First reduction stage of a toy car-sized wheel drive, on the shaft of a small motor.

- Shaft: 0.8 mm, lightly knurled. Measured from this part's free end, the shaft's tip is at 3 mm.
- Driven wheel: 43 straight teeth of module 0.3, 20 degrees, 1.4 mm wide, of nylon. Its axis crosses 7.75 mm away, 2.86 mm from the free end. One motor turn moves it one tooth.
- Two fixed nylon walls, 7.1 mm apart, stand at the ends. The motor has 0.3 mm of end float, and its bearings must not take thrust.
- Speed 27,000 rpm; torque 0.18 mN·m running, 0.55 stalled.
- Thrust up to 4 N when a child pushes the toy along.
- The wheel must not drive it backwards. Friction is about 0.12, greased.
- 200,000 a year.

At 27,000 rpm against nylon I want low friction and a different plastic, so this is acetal. It is moulded, parted along its axis, with a slide for the bore.

One start of module 0.3 advances 0.94 mm a turn. On a 2.6 mm pitch diameter, which the centre distance leaves, the lead angle is 6.6 degrees. The friction angle at 0.12 is 6.8, so it locks, with little to spare. A thicker worm would lock better but needs a longer centre distance.

The body is 6.9 mm long, 0.1 short of each wall. It therefore lands on a wall before the motor's 0.3 mm of float is used up. Its plain end faces are only 1.5 mm across, which keeps the friction torque low. The bore is blind and 3.9 mm deep, so the shaft is pressed home on its floor. About 0.5 mm of wall remains under the thread.

The part in FreeCAD (millimetres):

```python
"""Worm."""

import math
import FreeCAD as App
import Part
from FreeCAD import Vector

RIB = 1.0
DRAFT = 1.0
GRIP = 0.08
SHAFT_GRIP = 0.01
WORM_MODULE = 0.3
WORM_PITCH_D = 2.6
WORM_BACKLASH = 0.08
MOTOR_SHAFT_D = 0.8
MOTOR_SHAFT_L = 5
MOTOR_Y = 13
WORM_Y = 5
THRUST_D, THRUST_PLAY, WORM_LAND = 1.5, 0.1, 0.4  # the worm's plain ends bear on the case before the motor's 0.3 of end float is used up
WORM_L = MOTOR_Y - RIB - THRUST_PLAY - WORM_Y


def slope(degrees):
    return math.tan(math.radians(degrees))


def turned(profile, at=(0, 0)):
    """An (r, z) profile turned about an upright axis."""
    points = [Vector(r, 0, z) for r, z in profile]
    face = Part.Face(Part.makePolygon(points + points[:1]))
    solid = face.revolve(Vector(0, 0, 0), Vector(0, 0, 1), 360)
    placement = App.Placement(Vector(*at, 0), App.Rotation(Vector(0, 0, 1), 37))
    return solid.transformed(placement.toMatrix())


def peg(d, z0, z1, at=(0, 0), draft=DRAFT, lead=0.0):
    """A round boss or core pin, d across at z0 and widening toward z1; lead chamfers the end at z0 (negative: flares it)."""
    step = math.copysign(abs(lead), z1 - z0)
    end = [(d / 2 - lead, z0), (d / 2, z0 + step)] if lead else [(d / 2, z0)]
    return turned([(0, z0), *end, (d / 2 + abs(z1 - z0) * slope(draft), z1), (0, z1)], at)


def press_bore(d, z0, z1, grip=GRIP, lead=0.2):
    """A bore that grips a shaft of d, with its lead-in at z0."""
    return peg(d - grip, z0, z1, draft=0, lead=-lead)


def make_worm():
    """One start, right-handed, between two plain thrust faces. The shaft is pressed home in its blind bore."""
    lead, pitch = math.pi * WORM_MODULE, WORM_PITCH_D / 2
    tip, root, face = pitch + WORM_MODULE, pitch - 1.25 * WORM_MODULE, THRUST_D / 2
    half = lambda r: lead / 4 - WORM_BACKLASH / 4 - (r - pitch) * slope(20)
    start = WORM_LAND + lead / 2

    helix = Part.makeHelix(lead, WORM_L - 2 * start, pitch)
    helix.translate(Vector(0, 0, start))
    points = [Vector(r, 0, start + way * half(r)) for r, way in ((root - 0.1, -1), (tip, -1), (tip, 1), (root - 0.1, 1))]
    profile = Part.makePolygon(points + points[:1])
    thread = Part.Wire(helix.Edges).makePipeShell([profile], True, True)

    core = turned([(0, 0), (face, 0), (root, root - face), (root, WORM_L - root + face), (face, WORM_L), (0, WORM_L)])
    bore = press_bore(MOTOR_SHAFT_D, WORM_L, MOTOR_Y - MOTOR_SHAFT_L - WORM_Y, SHAFT_GRIP, 0.1)
    return thread.fuse(core).cut(bore)


result = make_worm()
Part.show(result)
```
